A hinged wooden lid needs a small pin to line its front edge up with the box as it closes. The lid's front rail has a hole 1.4 mm in diameter and 6 mm deep in its mating face; the pin must stay in it for good. Directly opposite, the box rim has a hole 1.8 mm in diameter and 5 mm deep, with its mouth countersunk to 2.5 mm. The two faces touch when shut.

The lid swings about an axis 192 mm behind the pin, level with the joint. The pin must enter freely every time and hold the lid within 0.2 mm sideways. It takes only the push of a hand guiding the lid; a latch holds the lid down. Expect kitchen steam. Quantity: 3,000 a year.

Stock brass wire, 1.5 mm in diameter, suits both holes and doesn't rust in steam. It is 0.1 mm larger than the lid's hole, so it is driven in and grips without glue. In the box it has 0.15 mm all round, inside the 0.2 mm allowed.

The length is 10 mm: 6 mm fills the seat and 4 mm stands out, which leaves 1 mm free at the bottom of the box's hole. Over those 4 mm the lid's swing moves the tip sideways by only 4² / (2 × 192) = 0.04 mm, so a straight pin enters without binding.

Both ends have a 0.3 mm chamfer. One starts the pin in its tight seat, the other finds the countersink, and it can be driven either way round. It is cut to length, chamfered at both ends and tumbled to take off the burrs.

CAD program (CadQuery, mm):

```python
"""Locating pin."""

import cadquery as cq

PIN_D = 1.5
PIN_L = 10
PIN_CHAMFER = 0.3

result = (
    cq.Workplane("XY")
    .circle(PIN_D / 2)
    .extrude(PIN_L)
    .edges("%CIRCLE")
    .chamfer(PIN_CHAMFER)
)
```
